We need a housing, 150 a year, that holds a dryer boom's pivots in front and its switchgear behind.

Datum is the boom's upper pin, with heights along the housing. Cross pins of 16 mm sit at 0 and −147 mm. A 12 mm gas-spring pin sits at −101 mm, and a 25 mm brake pin 17 mm back at −63 mm. The links need 72 mm between walls and swing out of the front.

Column plates clamp the sides, 80 mm apart, with M10 screws 108 mm back at −106, −232 and −358 mm. The switchgear, on its own 62 × 420 mm plate, is 79 mm deep, not counting the main switch's shaft. It must be wired from behind and shut off from paint mist. Screws through the front must reach its plate at −84 and −195 mm, 10 mm left of the middle as seen from behind. The boom's M5 earth screw enters the plate the same way, at +8 mm and 22 mm left. The springs push with 3.4 kN.

Two long rooms back to back, with parallel walls, suit an extrusion in 6063-T6. It is 80 mm wide, 228 mm deep and sawn to 440 mm. Its 4 mm side walls leave exactly the 72 mm that the links need.

A web 119 mm behind the pins separates the rooms and carries the switchgear's plate. From the web to the outside of the back is 80 mm, so the deepest of the switchgear, at 79 mm, reaches into the opening in the back.

The front is milled open down to −280 mm, so the links can swing and a key can reach the plate's screws. A 56 × 412 mm hatch in the back gives access for wiring. The back is thickened to 8 mm along both edges, for the door's M4 threads. Screw ports in the section hold a lid at each end.

The pivot holes are reamed in line through both walls. At the spring pin the pressure is 3,400/(2 × 4 × 12) = 35 MPa.

The part in build123d (millimetres):

```python
"""Upright."""

import math
from build123d import *

EDGE_BREAK = 0.3
UPRIGHT_W, UPRIGHT_WALL, UPRIGHT_FRONT, UPRIGHT_BACK = 80, 4, 25, -203
UPRIGHT_TOP = 23
UPRIGHT_END = -417
UPRIGHT_SLOT = -280
SLOT_DEPTH = 11
FRONT_R, SLOT_R = 10, 8
UPRIGHT_WEB, UPRIGHT_PORTS = -119, [(x, y) for x in (-80, -178) for y in (-33, 33)]
HATCH_W, HATCH_ZS, HATCH_R, BACK_R, BACK_RIB = 56, (-403, 9), 7, 4, (8, 7)  # the back is open over the switchgear, and a screwed-on door closes it
FOOT_X = -108
FOOT_ZS = (-106, -232, -358)
PANEL_SCREWS = [(y, z) for y in (-33, 33) for z in (10, -76, -305, -400)]
GEAR_SCREWS = ((10, -84), (10, -195))
BOND_AT = (22, 8)
LINK_GAP = 147
PIN_D = 16
FORK_GAP = UPRIGHT_W - 2 * UPRIGHT_WALL
STOP_R = 65
STOP_BACK = 15
BRAKE_D = 25
EYE_D = 12
ANCHOR = 101
X, Y, Z = Vector(1, 0, 0), Vector(0, 1, 0), Vector(0, 0, 1)
CUT = Mode.SUBTRACT


def polar(radius, angle):
    return radius * math.cos(math.radians(angle)), radius * math.sin(math.radians(angle))


def outline(points):
    """A face through corners (x, y) or (x, y, radius)."""
    if sum(a[0] * b[1] - a[1] * b[0] for a, b in zip(points, points[1:] + points[:1])) < 0:
        points = points[::-1]
    corners = []
    for before, here, after in zip(points[-1:] + points[:-1], points, points[1:] + points[:1]):
        corner = Vector(here[:2])
        back, on = (Vector(before[:2]) - corner).normalized(), (Vector(after[:2]) - corner).normalized()
        radius, half = here[2] if len(here) > 2 else 0, math.radians(back.get_angle(on)) / 2
        reach = radius / math.tan(half)
        corners.append((corner + back * reach, corner + (back + on).normalized() * (radius / math.sin(half) - radius), corner + on * reach) if radius else (corner,))
    edges = []
    for this, following in zip(corners, corners[1:] + corners[:1]):
        if len(this) == 3:
            edges.append(Edge.make_three_point_arc(*this))
        if (following[0] - this[-1]).length > 1e-6:
            edges.append(Edge.make_line(this[-1], following[0]))
    return Face(Wire(edges))


def mirrored(points):
    """A half outline, closed by its image in x = 0."""
    return points + [(-p[0], *p[1:]) for p in points[::-1] if p[0]]


def bore(diameter, places, depth, way=Z):
    """Cuts holes into the piece in hand: from each place against way, with a flat end."""
    for place in places:
        add(Solid.make_cylinder(diameter / 2, depth, Plane(place, z_dir=-way)), mode=CUT)


def upright_section():
    half, inside, (rib_x, rib_y) = UPRIGHT_W / 2, FORK_GAP / 2, BACK_RIB
    with BuildSketch() as section:
        add(outline([(UPRIGHT_FRONT, -half, FRONT_R), (UPRIGHT_FRONT, half, FRONT_R), (UPRIGHT_BACK, half, BACK_R), (UPRIGHT_BACK, -half, BACK_R)]))
        fork = [(UPRIGHT_FRONT - UPRIGHT_WALL, inside, 6), (UPRIGHT_WEB, inside, 0.5)]
        cell = [(UPRIGHT_WEB - UPRIGHT_WALL, inside, 2), (UPRIGHT_BACK + rib_x, inside, 1), (UPRIGHT_BACK + rib_x, inside - rib_y, 1), (UPRIGHT_BACK + UPRIGHT_WALL, inside - rib_y, 1)]
        for room in (fork, cell):
            add(outline(room + [(x, -y, r) for x, y, r in room[::-1]]), mode=CUT)
        with Locations(UPRIGHT_PORTS):
            RectangleRounded(9, 9, 2)
            Circle(1.65, mode=CUT)
        with Locations([(x, y * 0.9) for x, y in UPRIGHT_PORTS]):
            Rectangle(1.5, 5, mode=CUT)
    return section.sketch


def hatch():
    return outline(mirrored([(HATCH_W / 2, z, HATCH_R) for z in HATCH_ZS]))


STOP_AT_UPRIGHT = polar(STOP_R, -90 - STOP_BACK)

with BuildPart() as part:
    with BuildSketch(Plane.XY.offset(UPRIGHT_END)):
        add(upright_section())
    extrude(amount=UPRIGHT_TOP - UPRIGHT_END)
    foot, top = part.faces().filter_by(Axis.Z).sort_by(Axis.Z)
    chamfer([edge for wire in (foot.outer_wire(), top.outer_wire(), top.inner_wires().sort_by(Axis.X)[-1]) for edge in wire.edges()], EDGE_BREAK)
    with BuildSketch(Plane.YZ.offset(UPRIGHT_FRONT)):
        add(outline(mirrored([(FORK_GAP / 2, UPRIGHT_SLOT, SLOT_R), (FORK_GAP / 2, UPRIGHT_TOP + 1)])))
    extrude(amount=-SLOT_DEPTH, mode=CUT)
    with BuildSketch(Plane.YZ.offset(UPRIGHT_BACK)):
        add(hatch())
    extrude(amount=UPRIGHT_WALL + 1, mode=CUT)
    side = UPRIGHT_W / 2
    bore(PIN_D, [(0, side, z) for z in (0, -LINK_GAP)], UPRIGHT_W, Y)
    bore(EYE_D, [(0, side, -ANCHOR)], UPRIGHT_W, Y)
    bore(BRAKE_D, [(STOP_AT_UPRIGHT[0], side, STOP_AT_UPRIGHT[1])], UPRIGHT_W, Y)
    chamfer([edge for edge in part.edges(Select.LAST) if edge.is_closed and abs(edge.center().Y) > side - 1], EDGE_BREAK)
    bore(11, [(FOOT_X, side, z) for z in FOOT_ZS], UPRIGHT_W, Y)
    bore(5.5, [(UPRIGHT_WEB, y, z) for y, z in (*GEAR_SCREWS, BOND_AT)], UPRIGHT_WALL, X)
    bore(4, [(UPRIGHT_BACK, y, z) for y, z in PANEL_SCREWS], BACK_RIB[0], -X)

result = part.part
```
